- Moving contact of a load switch. Two of them, one each side of a pole's middle plane, bridge an upper and a lower fixed contact.
- All radii are from the rotor's axis.
- Rotor: each blade is pushed endwise through a straight pocket, 30.3 mm wide and 6.8 mm deep, in a hub 56 mm across. A web holds the free pair 8.2 mm apart.
- M6 screws with springs cross the pair at radius 34.5 on both sides. They give 81 N at each end.
- Fixed contacts: 10 mm thick, 30 mm wide, edges rounded to 4 mm. They start at radius 68, and the blades sweep onto them sideways.
- Arc plates: the blade must stay inside radius 92 and within 12.5 mm of the middle plane.
- The pair carries 630 A, and 25 kA for 1 s. It makes 1,000 operations, greased, in SF6.
- Yearly need: 10,800.

At 10,800 a year a simple flat shape pays for a die, so the blade is stamped from 5 mm copper. It is a plain strip, 30 × 180 mm, with round ends and two 6.2 mm holes.

- **Even width:** the blade passes endwise through the rotor's 30.3 mm pocket, so it can't widen anywhere.
- **Length:** tips at radius 90 overlap each fixed contact by 22 mm and clear the arc plates.
- **Section:** each blade takes half the current. 315 A / 146 mm² is 2.2 A/mm², or 2.7 beside a hole.
- **Thickness:** 5 mm leaves 1.8 mm of play in the pocket, so the pair can spread and centre itself on the contacts.
- **Lead-in:** closing lifts each blade 0.9 mm. Both long edges of the inner face therefore have a milled bevel, 1.5 mm deep at 30°, which rides up on the contact's rounded edge.

Tumbling takes off the burrs. Silver plating then keeps the sliding contact's resistance low.

The part in OpenSCAD (millimetres):

```openscad
// Switch blade.

$fn = 96;

BLADE_BEVEL = [1.5, 30];
BLADE_R = 90;
BLADE_W = 30;
BLADE_T = 5;
BLADE_BOLT_R = 34.5;
BLADE_HOLE = 6.2;

eps = 0.01;

module slot(start, end, wide) {
    hull()
        for (about = [start, end])
            translate(about) circle(d = wide);
}

module blade_blank() {
    reach = BLADE_R - BLADE_W / 2;
    linear_extrude(BLADE_T)
        difference() {
            slot([-reach, 0], [reach, 0], BLADE_W);
            for (x = [-BLADE_BOLT_R, BLADE_BOLT_R])
                translate([x, 0]) circle(d = BLADE_HOLE);
        }
}

half = BLADE_W / 2;
deep = BLADE_BEVEL[0];
slope = BLADE_BEVEL[1];
flat = half - deep / tan(slope);

module blade() {
    difference() {
        blade_blank();
        // Bevels along both long edges
        rotate([90, 0, 90])
            linear_extrude(2 * (BLADE_R + eps), center = true)
                for (hand = [-1, 1])
                    polygon([
                        [hand * (flat - eps / tan(slope)), BLADE_T + eps],
                        [hand * (half + eps), BLADE_T + eps],
                        [hand * (half + eps), BLADE_T - deep - eps * tan(slope)]
                    ]);
    }
}

blade();
```
